Design the bearing that keeps a gas strut's 7.96 mm hardened rod in line where it leaves the tube. Taking the bearing's inner end as datum, a rubber seal's steel backing washer presses on that end with up to 1.27 kN; the tube's bore is 16 mm. The tube is rolled inward over the finished part: a bead with its crest at 14 mm diameter, a section radius of 2.2 mm and its centre at 3.7 mm, and at 12 mm a lip with a 12 mm opening and a 1 mm inside radius. The rod slides 140 mm each way for 30,000 openings, from -30 to +80 °C, and nobody can lubricate it later; 200,000 are needed a year.

Sliding for life without service calls for a bearing that carries its own oil, so I use sintered bronze with filled pores. Pressing also gives the stepped outside without turning.

The bore is brought to 8.00 mm after sintering, which leaves 0.04 mm of play on the rod over nearly the full 12 mm.

Outside, a 14 mm neck, 5.5 mm long, sits inside the bead's crest. The 15.8 mm head begins where the bead's flank reaches that diameter, 1.8 mm beyond its centre, so the part is clamped between bead and lip. The step faces the pressing direction, and the neck's wall is 3 mm.

The lip's inside radius would foul a square corner. A 1 mm chamfer clears it, with a 0.2 mm land at its start so that the punch has no feather edge. The end still gives the lip 0.7 mm of flat to bear on. Both bore edges have 0.3 mm chamfers, and the inner corner behind the neck a 0.3 mm radius.

The model, in OpenSCAD:

```openscad
// Rod guide. Its head lies between the tube's bead and lip; a chamfer with a land clears the lip's bend.

$fn = 96;

TUBE_D = 18;
WALL = 1;
LIP_R = 1;
BEAD_DEPTH = 1;
BORE = TUBE_D - 2 * WALL;
ROD_D = 8;
GUIDE_D = BORE - 0.2;
GUIDE_L = 12;
GUIDE_EDGE = 0.3;
GUIDE_LAND = 0.2;
// the guide's inner end, which a bead grips
NECK_D = BORE - 2 * BEAD_DEPTH;
NECK_L = 5.5;

r = GUIDE_D / 2;
land = GUIDE_D / 2 - GUIDE_LAND;
neck = NECK_D / 2;
bore = ROD_D / 2;

module guide() {
    rotate_extrude()
        polygon(concat(
            [[bore + GUIDE_EDGE, 0], [neck, 0]],
            // fillet between neck and head
            [for (a = [180 : -11.25 : 90])
                [neck + GUIDE_EDGE * (1 + cos(a)), NECK_L - GUIDE_EDGE * (1 - sin(a))]],
            [
                [r, NECK_L],
                [r, GUIDE_L - LIP_R],
                [land, GUIDE_L - LIP_R],
                [land - LIP_R, GUIDE_L],
                [bore + GUIDE_EDGE, GUIDE_L],
                [bore, GUIDE_L - GUIDE_EDGE],
                [bore, GUIDE_EDGE]
            ]
        ));
}

guide();
```
